- Roof of a drone's equipment bay; with a plate 44 mm below, it holds six arms. Datum: centre, x along one arm, arms every 60°.
- Arm fittings, 47 mm wide, end 213 mm out. M3 threads lie 179 and 207 mm out, 20.5 mm either side. Each arm pushes inward with 800 N.
- Wall panels, 1.5 mm thick, stand midway between arms, inner faces 173.5 mm out, with two 16 mm tabs 80 mm apart.
- M4 posts below: (±110, ±101), (0, ±148), (±96, ±65).
- A lid above also takes M4 screws at (0, ±89). Under it, hands must reach plugs, 16 mm wide, that lie in line with the arms and end 78 mm from centre; leave 7 mm round the opening for a seal.
- Battery sockets, 13 x 22 mm, at (141, ±24); M3 screws 15 mm either side in y.
- Mast: three M3 screws 11 mm from (0, 125), at 45°, 135° and 270°. Its lead's grommet needs a 10 mm hole at (-24, 122).
- Outdoors, spray. 300 a year.

The arms load this plate in its own plane, so it can be thin. Where an arm fitting sits, a 54 mm wide lobe less two 3.4 mm holes leaves 71 mm² at 1.5 mm thick; 800 N gives 11 MPa. 6061-T6 sheet is ample, and a laser cuts all the openings in one go.

The outline is a hexagon 356 mm across flats, just outside the panels, with lobes out to 213 mm over the arm fittings. The service opening is 168 x 154 mm with 10 mm corners. It clears the plugs and leaves over 9 mm to the nearest screw holes, room for the seal.

A 1.5 mm plate holds only two turns of an M4 thread. The mast and lid positions therefore get 4.2 and 5.4 mm holes for self-clinching nuts. Panel slots are 1.8 mm wide, 0.15 mm clear on each face of a panel.

The model, in CadQuery:

```python
"""Upper plate."""

from math import cos, radians, sin
import cadquery as cq

CLEAR = {3: 3.4, 4: 4.5}
CLINCH = {3: (4.2, 6.3, 1.5), 4: (5.4, 7.9, 2)}
ARMS = 6
PLATE = 1.5
PLATE_FLAT, LOBE_R, LOBE_W, PLATE_CORNER = 178, 213, 54, 4
HATCH, HATCH_CORNER, LID_SCREW_Y = (168, 154), 10, 89  # service opening under the lid
PANEL_R = 173.5
PANEL_PLAY = 0.15
TAB_W = 16
TAB_PITCH = 80
STANDOFF_R = 148
LEAD_HOLE = 10
MAST_GROMMET = (-24, 122)
FOLD_R = 224
FORK_W = 47
CHEEK = 6
FORK_SCREWS = (-45, -17)
TOP_BAR_Y, CLAMP_X = 77, 96  # centres of the landing frame's four clamps, under the plate below
CLAMP_BOLTS = 24
DECK_POST = (CLAMP_X, TOP_BAR_Y - CLAMP_BOLTS / 2)  # a standoff stands on the inner bolt of each clamp
HANGER_AT = (110, 101)
SOCKET_AT = (141, 24)
SOCKET_BODY = (13, 22)
SOCKET_SCREWS = 30
MAST_Y = 125
MAST_CIRCLE, MAST_ANGLES = 22, (45, 135, 270)  # uneven, so that the foot fits one way only


def grid(x, y):
    """Four points, one in each quarter."""
    return [(sx * x, sy * y) for sx in (1, -1) for sy in (1, -1)]


def polar(r, angle):
    return r * cos(radians(angle)), r * sin(radians(angle))


ARM_ANGLES = [k * 360 / ARMS for k in range(ARMS)]
SIDE_ANGLES = [a + 180 / ARMS for a in ARM_ANGLES]
HANGERS = grid(*HANGER_AT)
STANDOFFS = [*HANGERS, (0, STANDOFF_R), (0, -STANDOFF_R), *grid(*DECK_POST)]
LID_SCREWS = [(0, s * LID_SCREW_Y) for s in (1, -1)]
FORK_HOLES = [(x, s * (FORK_W - CHEEK) / 2) for x in FORK_SCREWS for s in (1, -1)]
MAST_HOLES = [polar(MAST_CIRCLE / 2, a) for a in MAST_ANGLES]
MAST_NUTS = [(x, MAST_Y + y) for x, y in MAST_HOLES]
SOCKET_PLACES = [(SOCKET_AT[0], s * SOCKET_AT[1]) for s in (-1, 1)]
SOCKET_HOLES = [(x, y + s * SOCKET_SCREWS / 2) for x, y in SOCKET_PLACES for s in (1, -1)]


def turned(body, angle):
    return body.rotate((0, 0, 0), (0, 0, 1), angle)


def plate_blank():
    """What both plates share: the outline, and the holes for forks, panels and standoffs."""
    plate = cq.Workplane("XY").polygon(ARMS, 2 * PLATE_FLAT / cos(radians(180 / ARMS))).extrude(PLATE)
    lobe = cq.Workplane("XY").center(LOBE_R / 2, 0).rect(LOBE_R, LOBE_W).extrude(PLATE)
    for a in ARM_ANGLES:
        plate = plate.union(turned(lobe, a))
    plate = plate.edges("|Z").fillet(PLATE_CORNER)

    fork_holes = (
        cq.Workplane("XY")
        .pushPoints([(FOLD_R + x, y) for x, y in FORK_HOLES])
        .circle(CLEAR[3] / 2)
        .extrude(PLATE)
    )
    slot_h = PLATE + 2 * PANEL_PLAY
    tab_slots = (
        cq.Workplane("XY")
        .pushPoints([(PANEL_R + PLATE / 2, s * TAB_PITCH / 2) for s in (1, -1)])
        .slot2D(TAB_W + slot_h, slot_h, 90)
        .extrude(PLATE)
    )
    for arm, side in zip(ARM_ANGLES, SIDE_ANGLES):
        plate = plate.cut(turned(fork_holes, arm)).cut(turned(tab_slots, side))

    return (
        plate.faces(">Z").workplane(origin=(0, 0, PLATE))
        .pushPoints(STANDOFFS).hole(CLEAR[4])
    )


hatch = cq.Workplane("XY").rect(*HATCH).extrude(PLATE).edges("|Z").fillet(HATCH_CORNER)
sockets = (
    cq.Workplane("XY")
    .pushPoints(SOCKET_PLACES)
    .rect(SOCKET_BODY[0] + 0.4, SOCKET_BODY[1] + 0.4)
    .extrude(PLATE)
    .edges("|Z")
    .fillet(2.2)
)

result = (
    plate_blank()
    .cut(hatch)
    .cut(sockets)
    .faces(">Z").workplane(origin=(0, 0, PLATE))
    .pushPoints(SOCKET_HOLES).hole(CLEAR[3])
    .pushPoints(MAST_NUTS).hole(CLINCH[3][0])
    .pushPoints(LID_SCREWS).hole(CLINCH[4][0])
    .pushPoints([MAST_GROMMET]).hole(LEAD_HOLE)
)
```
